In a steered vibrating knife the barrel turns while the crank housing above it must stand still. We need the piece under the housing that keeps it from turning and also holds in the barrel's bearings.

Datum: the barrel's axis, and the bearings' lower face as z = 0. The housing is 50 mm square, with M3 threads at ±21 mm in x and y; its underside is at z = 0.3. The bearings' outer ring is 42 mm in diameter, the inner ring 34 mm over its shoulder. The barrel is 33.5 mm there, with a turning collar whose top is at z = -5.

A fixed upright pin, 6 mm in diameter, stands at x = -28, y = 36. The knife is lowered on to it from above. The steering drive gives up to 2.7 N m at its peak. One per machine, 200 machines a year.

Both jobs can be done by one flat plate: 2 mm DC01, laser-cut and zinc-plated. It leaves 3 mm above the turning collar.

A 38 mm hole sets what it touches. The plate laps the outer ring by 2 mm all round and clears the inner ring by 2 mm, so only the standing ring is held. Because the housing starts 0.3 mm higher than the bearings, the four M3 screws pull the plate against the ring before it can reach the housing.

A tab reaches out to the pin and ends in an open slot, 6.2 mm wide, which slips over it as the knife goes in. If the bearings drag with the whole 2.7 N m, the pin pushes with 2.7 / 0.036 = 75 N. The prongs are 4.9 mm wide, ample for that.

The part in CadQuery (millimetres):

```python
"""Fork plate. The bearings' lower face, z = 0 in the brief, is at z = 165 here."""

import cadquery as cq

SUPPORT_ROD = (-28, 36)
CASE_W, CASE_Z, FORK_T = 50, (165, 220), 2
CLEARANCE = 3.4

w, (x, y), z = CASE_W / 2, SUPPORT_ROD, (CASE_Z[0] - FORK_T, CASE_Z[0])

slot = (
    cq.Workplane("XY", origin=(x, y + 4, z[0]))
    .rect(6.2, 16)
    .extrude(FORK_T)
    .edges("|Z")
    .fillet(3)
)

fork = (
    cq.Workplane("XY", origin=(0, 0, z[0]))
    .polyline([(-w, -w), (w, -w), (w, w), (x + 8, w), (x + 8, y + 4), (x - 8, y + 4), (x - 8, w - 5), (-w, w - 16)])
    .close()
    .extrude(FORK_T)
    .edges("|Z")
    .fillet(2)
    .cut(slot)
    .faces(">Z")
    .workplane(origin=(0, 0, z[1]))
    .hole(38)
    .rarray(42, 42, 2, 2)
    .hole(CLEARANCE)
)

result = fork
```
